Three live copper blades of a 240 V disconnect switch must move as one, insulated from each other. Design the bar that carries them. Measure x and y from the shaft's axis, z from the rear panel, in mm, switch off.

Blades 2.5 thick stand at x -38.25, 6.25 and 50.75, z 13 to 37.5, with tails at y 22.5 and two 3 mm holes each at y 27. Housing ribs, 3 thick and up to z 9, guide the bar between x -41.7 and -16.6. Free depth is z 3 to 42.

A 6 mm crank pin on a 32 radius swings 32° either side of level and must lift the bar by only 16.5. It runs in a polyurethane lining, 14.2 × 33.9 × 6.5 deep, and strikes its lower end with an estimated 0.4 kN. Rubber pads, 10 wide and centred at x -47.55 and 53.25, stop the bar's underside at y 20.5. A spring's eye on the crank reaches y 18.9 near x 20, and up to y 20.6 as the pads squeeze and the crank runs as much as 5° past off. Yearly: 3,000.

I mould the bar round its blades, which fixes their pitch without screws near live copper. The material is BMC, compression moulded: it insulates, and its glass fibres help against the pin's blows. The moulding fills the blades' holes, so they cannot pull out, and at least 1.6 mm of it covers their tails toward the crank.

The bar is 10 mm thick at its foot. A yoke, 24.8 mm wide, reaches down to the pin and slides between the ribs with 0.15 mm of play each side.

The pin travels 2 × 32 × sin 32° ≈ 34 mm and the bar 16.5, so the yoke's pocket is long enough to let the pin run free for half its way. The end bar below the pocket is 7.8 mm thick and 7.9 deep: 400 × 14.2 / 4 / (7.9 × 7.8² / 6) ≈ 18 MPa. The blow itself remains to be tested.

A hollow in the underside gives the spring's eye about 4.5 mm of room at rest. The crank's last 5° take 1.7 mm of it, which leaves 2.8 mm for the pads to squeeze. Without the hollow, the eye would strike the bar.

The part in FreeCAD (millimetres):

```python
"""Crossbar. Moulded round the three blades. The crank pin has half its travel free in the window, and at off holds the bar against its buffers.
X is measured from the middle pole, which lies 22.25 to the right of the shaft's axis; Y from the shaft's axis, Z from the rear panel."""

import FreeCAD as App
import Part
from FreeCAD import Vector
from math import cos, radians, sin, tan

DRAFT = 0.6
FUSE_PITCH = 44.5
POLES = (-FUSE_PITCH, 0, FUSE_PITCH)
BETWEEN_POLES = (-FUSE_PITCH / 2, FUSE_PITCH / 2)
SHAFT_X = BETWEEN_POLES[0]
SWITCH_FLOOR = 3
SWITCH_RIM = 42
BLADE_X, BLADE_T, BLADE_Z = -16, 2.5, (13, 37.5)
JAW_Y = (58, 66)
SWITCH_GAP = 9.5
STROKE = 16.5
BLADE_Y, BLADE_BEVEL, BLADE_WEDGE = (22.5, JAW_Y[0] - SWITCH_GAP), 1, 15
CROSSBAR_X, CROSSBAR_Y, YOKE_X, YOKE_END = (-74.8, 36.5), (20.5, 30.5), (-63.8, -39), -33
CROSSBAR_Z, YOKE_HEIGHT, YOKE_WINDOW = (SWITCH_FLOOR + 0.1, SWITCH_RIM - 0.3), 11, (-57.6, -46)
CUSHION_SIDE, CUSHION_END, CUSHION_R, CUSHION_FLOOR = 1.3, 5, 3, 4.5
GUIDE_W, GUIDE_TOP, GUIDE_PLAY, WINDOW_PLAY = 3, 9, 0.15, 0.25
GUIDES = (YOKE_X[0] - GUIDE_PLAY - GUIDE_W / 2, YOKE_X[1] + GUIDE_PLAY + GUIDE_W / 2)
THROW, LOST_MOTION = 90, 26
CRANK_THROW = THROW - LOST_MOTION
CRANK_R = 32
TOGGLE_R = 24
CRANK_HALF = 6
DRIVE_PIN_D = 6
DRIVE_REACH = CRANK_R * sin(radians(CRANK_THROW / 2)) + DRIVE_PIN_D / 2 + WINDOW_PLAY
DRIVE_WINDOW = (-DRIVE_REACH, DRIVE_REACH - STROKE)
TOGGLE_AT = (SHAFT_X + TOGGLE_R * cos(radians(CRANK_THROW / 2)), TOGGLE_R * sin(radians(CRANK_THROW / 2)))
SIDES = (1, -1)


def span(half, middle=0):
    return middle - half, middle + half


def rectangle(x, y, z, r=0):
    """A level rectangular wire, with its corners rounded to r."""
    (left, right), (front, back) = x, y
    centres = [
        Vector(right - r, back - r, z),
        Vector(left + r, back - r, z),
        Vector(left + r, front + r, z),
        Vector(right - r, front + r, z),
    ]
    if not r:
        return Part.makePolygon(centres + centres[:1])
    arcs = [Part.makeCircle(r, c, Vector(0, 0, 1), 90 * i, 90 * (i + 1)) for i, c in enumerate(centres)]
    edges = []
    for arc, following in zip(arcs, arcs[1:] + arcs[:1]):
        start = arc.valueAt(arc.LastParameter)
        end = following.valueAt(following.FirstParameter)
        edges += [arc, Part.makeLine(start, end)]
    return Part.Wire(edges)


def block(x, y, z, r=0):
    """A rectangular pad or pocket between the given limits, narrowing by the draft from z[0] to z[1]."""
    inset = abs(z[1] - z[0]) * tan(radians(DRAFT))
    wide = rectangle(x, y, z[0], r)
    narrow = rectangle(
        (x[0] + inset, x[1] - inset),
        (y[0] + inset, y[1] - inset),
        z[1],
        r - inset if r else 0,
    )
    return Part.makeLoft([wide, narrow], True, True)


def both_legs(leg):
    """A symmetrical outline, from its right half."""
    return [(-p[0], *p[1:]) for p in leg[::-1]] + leg


def guide_notches():
    """Where the crossbar passes over its guides"""
    return [
        block(span(GUIDE_W / 2 + 2 * GUIDE_PLAY, x - s * GUIDE_PLAY), (CROSSBAR_Y[0] - 1, CROSSBAR_Y[1] + 1), (CROSSBAR_Z[0], GUIDE_TOP + 0.5))
        for x, s in zip(GUIDES, SIDES)
    ]


def cushion_outline():
    (left, right), (low, high) = YOKE_WINDOW, DRIVE_WINDOW
    return (left - CUSHION_SIDE, right + CUSHION_SIDE), (low - CUSHION_END, high + CUSHION_END), (YOKE_HEIGHT, CUSHION_FLOOR)


def make_moving_contact():
    """A forked knife that joins the two pairs of jaws of a pole. The crossbar keys into its two holes, and covers its tail toward the crank."""
    (tail, nose), middle, half = BLADE_Y, sum(BLADE_Z) / 2, BLADE_T / 2
    plan = both_legs([(half, tail), (half, nose - BLADE_BEVEL / tan(radians(BLADE_WEDGE))), (half - BLADE_BEVEL, nose)])
    points = [Vector(x, y, BLADE_Z[0]) for x, y in plan]
    knife = Part.Face(Part.makePolygon(points + points[:1])).extrude(Vector(0, 0, BLADE_Z[1] - BLADE_Z[0]))

    def across(r, y, z):
        return Part.makeCylinder(r, 2 * BLADE_T, Vector(-BLADE_T, y, z), Vector(1, 0, 0))

    # The fork is a slot 18 long and 7 wide, centred on the nose
    slot_end = nose - (18 - 7) / 2
    fork = across(7 / 2, slot_end, middle).fuse(
        Part.makeBox(2 * BLADE_T, 18 - 7, 7, Vector(-BLADE_T, slot_end, middle - 7 / 2))
    )
    keys = [across(1.5, tail + 4.5, z) for z in span(5.5, middle)]
    return knife.cut([fork] + keys)


(low, top), blade = CROSSBAR_Z, make_moving_contact()
part = block(CROSSBAR_X, CROSSBAR_Y, (low, top))
part = part.cut(guide_notches())

# room for the toggle as the buffers give
toggle_r = CRANK_HALF + 4.5
part = part.cut(Part.makeCone(toggle_r, toggle_r + (top - low) * tan(radians(DRAFT)), top - low, Vector(*TOGGLE_AT, low)))

part = part.fuse(block(YOKE_X, (YOKE_END, CROSSBAR_Y[0] + 1), (low, YOKE_HEIGHT))).removeSplitter()
part = part.cut(block(*cushion_outline(), r=CUSHION_R))
part = part.cut([blade.translated(Vector(p + BLADE_X, 0, 0)) for p in POLES])

result = part.removeSplitter()
Part.show(result)
```
